The rotor of a 1.8 degree stepper motor has two toothed cores with a ring magnet between them; each core is a stack of 32 of these sheets, 11.2 mm long.
- Stator: 36 mm bore, teeth 7.2 degrees apart. Bearings and castings may put the rotor up to 0.045 mm off centre, and it must never touch.
- Torque rises steeply as the air gap shrinks.
- Shaft: 12.52 mm seat; the cores are pressed on and carry 1.2 N m with no key.
- Magnet: ring 33 mm outside, 15 mm inside, against one face of each core.
- The press must be able to set the two cores half a tooth pitch, 3.6 degrees, apart.
- Speed up to 4,000 r/min.
- 1,280,000 sheets a year.

Every stator tooth that passes makes the flux in the rotor's teeth pulsate, so the cores are built of 0.35 mm M270-35A, stamped in a progressive die.

Fifty teeth match the stator's 7.2 degree pitch. The outside diameter is 35.9 mm, which makes the air gap 0.05 mm: as small as I dare with 0.045 mm of possible offset. A die cannot hold that across a stack, so the teeth are ground once the cores are on the shaft. The gaps between them are 1.3 mm wide and 1.1 mm deep, with round roots.

The 12.5 mm bore is honed through the whole core and grips the shaft by 0.02 mm. Two 3 mm holes on a 24 mm circle take pins in the press, which set the half pitch. Four half-sheared pegs on the same circle lock each sheet to the next.

CAD program (CadQuery, mm):

```python
"""Rotor lamination."""

from math import pi
import cadquery as cq

SHEET = 0.35
ROTOR_TEETH = 50
TOOTH_SHARE = 0.42  # tooth width over pitch
BORE, GAP = 36, 0.05
ROTOR_TOOTH_H = 1.1
ROTOR_BORE = 12.5
ALIGN_CIRCLE, ALIGN_HOLE = 24, 3
INTERLOCK_D, INTERLOCK_H = 1.5, 0.2  # half-sheared pegs, which the die presses into the pits of the next sheet


def tooth_gap(d):
    return (1 - TOOTH_SHARE) * pi * d / ROTOR_TEETH


def interlocked(flat):
    """A sheet with a peg above and a pit below at each place."""
    pits = (
        cq.Workplane("XY")
        .polarArray(ALIGN_CIRCLE / 2, 45, 360, 4)
        .circle(INTERLOCK_D / 2)
        .extrude(INTERLOCK_H)
    )
    pegs = pits.translate((0, 0, SHEET))
    return flat.union(pegs).cut(pits)


def align_holes():
    """Pins in the press's anvil and ram enter these from each core's outer end, and set the motor's cores half a pitch apart."""
    return [(side * ALIGN_CIRCLE / 2, 0) for side in (-1, 1)]


rotor_d = BORE - 2 * GAP

slots = (
    cq.Workplane("XY")
    .polarArray(rotor_d / 2, 180 / ROTOR_TEETH, 360, ROTOR_TEETH)
    .slot2D(2 * ROTOR_TOOTH_H, tooth_gap(rotor_d))
    .extrude(SHEET)
)

flat = (
    cq.Workplane("XY")
    .circle(rotor_d / 2)
    .circle(ROTOR_BORE / 2)
    .pushPoints(align_holes())
    .circle(ALIGN_HOLE / 2)
    .extrude(SHEET)
    .cut(slots)
)

result = interlocked(flat)
```
